A robot's forearm turns on a crossed-roller bearing and is driven by a large ring gear bolted against the bearing's inner ring. How deeply the gear meshes with its pinion depends on the gap left between gear and bearing. This part fills that gap.

- The gear's spigot, 80 mm in diameter, passes through the part into the bearing.
- The gear's seating face reaches from 80 to 116 mm in diameter, the bearing's from 80 to 120 mm.
- Ten M5 screws, evenly spaced on a 97 mm circle, clamp gear, part and bearing to the forearm.
- The gap is nominally 0.5 mm and never more than 0.7. It is measured on each robot, and must be filled to within 0.002 mm.
- The joint passes up to 185 N m by friction, and runs in oil.
- One per robot, 300 robots a year.

A gap that differs on every robot calls for a part that is finished at assembly. I cut it from hardened spring steel strip 0.8 mm thick, which leaves about 0.1 mm to grind off even at the widest gap, and grind it to the measured size, nominally 0.5 mm. Hard strip grinds flat and doesn't creep under the screws.

The ring is 114 mm outside, just within the gear's 116 mm face, and its 80.4 mm bore slips over the spigot. It has to reach beyond the screw circle: a narrow ring inside the screws would let them bend the gear's flange. So it gets ten 5.5 mm holes on the 97 mm circle, with more than 5 mm of steel on both sides of each.

At 185 N m each screw position carries 185 / (10 × 0.0485) = 381 N by friction, within the 700 N that 7 kN of clamping holds at a friction of 0.1.

Laser cutting suits thin hardened strip, and 300 a year don't pay for a punch.

The model, in build123d:

```python
"""J4 shim."""

import math
from build123d import *

SHOULDER_X, SHOULDER_Z, UPPER_ARM, ELBOW_RISE, FOREARM, WRIST = 150, 525, 790, 250, 835, 100
POSE = {"J1": 83, "J2": -14.5, "J3": 76, "J4": -3, "J5": -117, "J6": 51.5}
SHIM = 0.5
CLEAR = {3: 3.4, 4: 4.5, 5: 5.5, 6: 6.6, 8: 9, 10: 11, 12: 13.5, 16: 18}
PED_H = 404
J4_INNER_BOLTS = 97


class Side:
    """A face to sketch on: sizes run along u and v, and n points out of the metal."""

    def __init__(self, origin, u, v, n):
        self.origin, self.u, self.v, self.n = (Vector(a) for a in (origin, u, v, n))

    def point(self, a, b, h=0):
        return self.origin + self.u * a + self.v * b + self.n * h

    def lifted(self, h):
        return Side(self.point(0, 0, h), self.u, self.v, self.n)

    def drawn(self, way):
        """The same face, for features that run askew to it, along a mould's slide."""
        return Side(self.origin, self.u, self.v, way)

    def places(self, spots, h=0):
        return [Plane(self.point(a, b, h), x_dir=self.u, z_dir=self.n).location for a, b in spots]

    def place(self, spot=(0, 0), h=0):
        return self.places([spot], h)[0]


def side(way, at=0):
    """The face that looks along an axis ("-Y") at that coordinate; its sizes are the other two coordinates."""
    axes = {"X": Vector(1, 0, 0), "Y": Vector(0, 1, 0), "Z": Vector(0, 0, 1)}
    n = axes.pop(way[1])
    return Side(n * at, *axes.values(), n if way[0] == "+" else -n)


XY = side("+Z")
CENTRE = [(0, 0)]


def polar(r, angles, at=(0, 0)):
    return [(at[0] + r * math.cos(math.radians(a)), at[1] + r * math.sin(math.radians(a))) for a in angles]


def bolt_circle(d, count, start=0, at=(0, 0)):
    return polar(d / 2, [start + k * 360 / count for k in range(count)], at)


def belt(discs):
    """The outline's arcs (start, middle, end) and lines (start, end)."""
    ways = [math.atan2(b[1] - a[1], b[0] - a[0]) - math.acos((a[2] - b[2]) / math.dist(a[:2], b[:2])) for a, b in zip(discs, discs[1:] + discs[:1])]
    on = lambda disc, way: (disc[0] + disc[2] * math.cos(way), disc[1] + disc[2] * math.sin(way))
    runs = []
    for disc, after, come, go in zip(discs, discs[1:] + discs[:1], ways[-1:] + ways, ways):
        if disc[2]:
            turn = (go - come) % math.tau if disc[2] > 0 else -((come - go) % math.tau)
            runs.append((on(disc, come), on(disc, come + turn / 2), on(disc, go)))
        runs.append((on(disc, go), on(after, go)))
    return runs


def sketch_runs(on, runs, h=0):
    edges = [(Edge.make_line if len(run) == 2 else Edge.make_three_point_arc)(*(on.point(*p, h) for p in run)) for run in runs]
    return Face(Wire(edges))


def sketch(on, discs, h=0):
    if len(discs) == 1:
        return Face(Wire.make_circle(discs[0][2], Plane(on.point(*discs[0][:2], h), x_dir=on.u, z_dir=on.u.cross(on.v))))
    return sketch_runs(on, belt(discs), h)


def pad(on, discs, h0, h1, mode=Mode.ADD):
    extrude(sketch(on, discs, h0), amount=h1 - h0, dir=on.n, mode=mode)


def cut(on, outlines, h0, h1):
    extrude([sketch(on, discs, h0) for discs in outlines], amount=h1 - h0, dir=on.n, mode=Mode.SUBTRACT)


def rounds(spots, d):
    return [[(*p, d / 2)] for p in spots]


J4_INNER_HOLES = bolt_circle(J4_INNER_BOLTS, 10)
BASE = Pos(0, 0, PED_H) * Rot(0, 0, -90)
TURRET = BASE * Rot(0, 0, POSE["J1"])
ARM = TURRET * Pos(SHOULDER_X, 0, SHOULDER_Z) * Rot(0, POSE["J2"], 0)
ELBOW = ARM * Pos(0, 0, UPPER_ARM) * Rot(0, POSE["J3"], 0)
FORE = ELBOW * Pos(0, 0, ELBOW_RISE) * Rot(POSE["J4"], 0, 0)
HAND = FORE * Pos(FOREARM, 0, 0) * Rot(0, POSE["J5"], 0)
TOOL = HAND * Pos(WRIST, 0, 0) * Rot(0, 90, 0) * Rot(0, 0, POSE["J6"])
LINKS = {"base": BASE, "turret": TURRET, "upper arm": ARM, "elbow": ELBOW, "forearm": FORE, "wrist": HAND, "tool": TOOL}
UP = (0, 0, 1)


def way(frame, direction=UP):
    return list((frame * Pos(direction)).position - frame.position)


def spot(link, frame, point=(0, 0, 0), heading=UP):
    at = LINKS[link] * frame
    return [link, list((at * Pos(point)).position), list(Vector(way(at, heading)).normalized())]


bore = 80
outside = 114
spots = J4_INNER_HOLES
m = 5
t = SHIM

with BuildPart() as ring:
    pad(XY, [(0, 0, outside / 2)], 0, t)
    cut(XY, rounds(CENTRE, bore + 0.4) + rounds(spots, CLEAR[m]), 0, t)

result = ring.part
```
